An inert resin display dummy, 1.9 kg, stands beside the leg of an off-road chair, and its lower end needs a socket that stops it sliding about yet lets it lift out. The dummy's foot is a round-ended slab, 114 x 34 mm, and its middle is the datum. The socket rests on a flat steel shelf, 5 mm thick, square to the dummy's axis, and the shelf may be drilled and tapped. The axis leans back 22°, so the shelf falls along the slab's length toward its rear end. On one long side the leg's flat face stands 21 mm from the datum. A screw higher up steadies the dummy. Over bumps allow 93 N in any direction, five times its weight. Rain and mud get in. 40 are made a year.

A shallow cup is enough, since the dummy is also held higher up. I print it in PA12: forty a year don't pay for a mould, and the plastic won't chip the resin.

The pocket is 115 x 35 mm, which gives 0.5 mm of play all round, and 13 mm deep. Walls of 3 mm make the cup 41 mm wide, so it just clears the leg by 0.5 mm. If all 93 N push on a wall's rim over 40 mm of its length, the foot of the wall bears 93 x 13 / 60 mm³ = 20 MPa.

The floor is 5 mm thick, so that two countersunk M5 screws, 60 mm apart, sink in fully and the dummy stands flat. The outer rim is rounded to 2 mm.

A closed cup would hold water until the dummy is lifted and the cup wiped out. On a chair that's out in rain and mud that won't do: the water could stand 13 x cos 22° = 12 mm deep at the low, rear end. So the wall there has an opening 10 mm wide and 4 mm high, level with the floor and in the middle of the round end (+X in the program). That leaves 30 of the 40 mm to bear the push there: 93 x 13 / 45 mm³ = 27 MPa, still below the 40 MPa or so at which printed PA12 breaks. A little water and mud can still cling in the narrow gap round the foot, to be wiped out when the dummy is lifted.

CAD program (CadQuery, mm):

```python
"""Butt cup."""

import cadquery as cq

BUTT_L, BUTT_W, BUTT_CUP_H, BUTT_CUP_WALL, BUTT_SCREWS = 114, 34, 18, 3, (-30, 30)
BUTT_CUP_FLOOR = 5
BUTT_DRAIN_W, BUTT_DRAIN_H = 10, 4  # in the wall of the low, rear end
CLEAR = {3: 3.4, 4: 4.5, 5: 5.5, 6: 6.6, 8: 9, 10: 11, 12: 13, 16: 16.2, 20: 21}
SINK = {3: 6.8, 5: 11.2}  # ISO 10642


def level(z):
    return cq.Workplane("XY", origin=(0, 0, z))


BUTT_CUP_L, BUTT_CUP_W = BUTT_L + 2 * BUTT_CUP_WALL + 1, BUTT_W + 2 * BUTT_CUP_WALL + 1


def make_butt_cup():
    drain = (
        level(BUTT_CUP_FLOOR)
        .center(BUTT_L / 2, 0)
        .box(4 * BUTT_CUP_WALL, BUTT_DRAIN_W, BUTT_DRAIN_H, centered=(True, True, False))
    )
    return (
        cq.Workplane("XY")
        .slot2D(BUTT_CUP_L, BUTT_CUP_W)
        .extrude(BUTT_CUP_H)
        .faces(">Z")
        .edges()
        .fillet(2)
        .cut(level(BUTT_CUP_FLOOR).slot2D(BUTT_L + 1, BUTT_W + 1).extrude(BUTT_CUP_H))
        .copyWorkplane(level(BUTT_CUP_FLOOR))
        .pushPoints([(x, 0) for x in BUTT_SCREWS])
        .cskHole(CLEAR[5], SINK[5], 90, depth=BUTT_CUP_FLOOR)
        .cut(drain)
    )


result = make_butt_cup()
```
